Please design the inner wall of a hollow leg. Two such legs carry the rear end of a horizontal furnace vessel, one at each side.

Datums are the floor and the vessel's vertical centre plane. The vessel's outer wall is a cylinder of 786 mm radius with its axis 1,250 mm up. A leg has two upright plates square to that axis, 286 mm apart, and stands on a foot plate 20 mm thick that reaches from 570 to 865 mm off the centre plane. Your wall joins the foot's inner edge to the vessel and ties the two upright plates together.

The foot is held by an M20 anchor bolt 628 mm from the centre plane, midway between the upright plates. It must be tightened after the leg is closed.

Worst case is 46 kN down each leg: half of 9.3 t, as if the front support carried nothing. Forty are needed a year, for use indoors.

A flat plate does this job, 286 mm wide, 12 thick and 689 long. It stands on the foot, flush with its inner edge, and runs up to the vessel.

The top edge is cut square. Its inner corner meets the vessel 709 mm above the floor, and the curve leaves a gap that opens to 13 mm at the plate's other face. That is room for weld metal, without bevelling the edge.

A hand hole, 140 mm wide and 100 high, is centred 100 mm above the floor. The anchor bolt stands about 45 mm behind it. Corners of 30 mm radius keep the cut from ending in sharp notches.

Beside the hole (286 - 140) × 12 = 1,752 mm² remain. Even with all 46 kN in this plate alone the stress is 26 MPa, so weldable S235 is enough. Laser cutting makes outline and hole together.

The part in CadQuery (millimetres):

```python
"""Rear leg plate."""

from math import sqrt
import cadquery as cq

AXIS_Z = 1250
SEAM = 0.1  # fit-up gap on curved faces that are welded
BORE_R = 750
SHELL_WALL = 10
WATER_GAP = 14
JACKET_WALL = 12
SHELL_R = BORE_R + SHELL_WALL
JACKET_R = SHELL_R + WATER_GAP
OUTER_R = JACKET_R + JACKET_WALL
SADDLE_DEPTH = 310
SADDLE_PLATE = 12
LEG_X = 570
FOOT_THICK = 20
HAND_HOLE, HAND_HOLE_R, HAND_HOLE_Z = (140, 100), 30, 100  # in the legs' inner faces, for the anchor bolts

BETWEEN_WEBS = (SADDLE_PLATE - SADDLE_DEPTH / 2, SADDLE_DEPTH / 2 - SADDLE_PLATE)


def hand_holes():
    return (
        cq.Workplane("YZ", origin=(LEG_X, 0, HAND_HOLE_Z))
        .rect(*HAND_HOLE)
        .extrude(SADDLE_PLATE)
        .edges("|X")
        .fillet(HAND_HOLE_R)
    )


def make_rear_leg_plate():
    y0, y1 = BETWEEN_WEBS
    top = AXIS_Z - sqrt((OUTER_R + SEAM) ** 2 - LEG_X ** 2)
    return (
        cq.Workplane("XY", origin=(LEG_X, y0, FOOT_THICK))
        .box(SADDLE_PLATE, y1 - y0, top - FOOT_THICK, centered=False)
        .cut(hand_holes())
    )


result = make_rear_leg_plate()
```
